For changing router cutters on the bench: one wrench holds the shaft while a second of the same pattern turns the collet nut. Two go with each table, 400 a year.

- Shaft and nut both have hexagons 28.5 mm across flats.
- The shaft's hexagon is 10 mm high and starts 2 mm above the motor's end face. The nut is 16 mm high and starts 12 mm beyond the shaft's hexagon. Both wrenches must be on at once.
- The nut is tightened with 25 N·m, by hand, with no more than about 170 N.
- The wrench goes on from the side, since a cutter may be in the way.
- The jaws must not spread or round off the nut over years of use.
- It lies about in damp rooms.

Going on from the side means an open jaw, and a flat shape suits laser cutting. 4 mm plate fits easily on the 10 mm hexagon and leaves room for the second wrench.

The jaw is 28.9 mm wide, 0.4 mm over the flats. Its inner corners have a 10 mm radius, against cracks at the root. With a 54 mm head, each prong is about 11 mm wide there.

The nut presses with its corners, about 16.4 mm apart: 25 000 / 16.4 = 1500 N. At the prong's root, 27 mm from the loaded corner, that gives 1500 x 27 / 80 = about 500 MPa. Soft steel would yield, so the steel is C45, hardened to 46 HRC, then zinc plated against rust and baked at once, so that hydrogen from the plating doesn't make it brittle.

The handle is 22 mm wide and its end is centred about 162 mm from the nut's axis. A hand at 150 mm needs 167 N for 25 N·m. At the head the handle sees 25 000 / 323 = 77 MPa.

The part in CadQuery (millimetres):

```python
"""Wrench. Open jaw for the 1 1/8 inch collet nut."""

import cadquery as cq

COLLET_AF = 28.5
WRENCH_L, WRENCH_W, WRENCH_T, WRENCH_HEAD = 160, 22, 4, 54

handle = (
    cq.Workplane("XY")
    .center(-WRENCH_L / 2, 0)
    .slot2D(WRENCH_L + WRENCH_W, WRENCH_W)
    .extrude(WRENCH_T)
)

jaw = (
    cq.Workplane("XY")
    .box(WRENCH_HEAD, COLLET_AF + 0.4, WRENCH_T, centered=(False, True, False))
    .edges("|Z")
    .fillet(10)
    .translate((-COLLET_AF / 2, 0, 0))
)

result = (
    cq.Workplane("XY")
    .circle(WRENCH_HEAD / 2)
    .extrude(WRENCH_T)
    .union(handle)
    .edges("|Z")
    .filter(lambda e: -WRENCH_HEAD < e.Center().x < 0)
    .fillet(25)
    .cut(jaw)
    .edges("|Z and >X")
    .fillet(2)
)
```
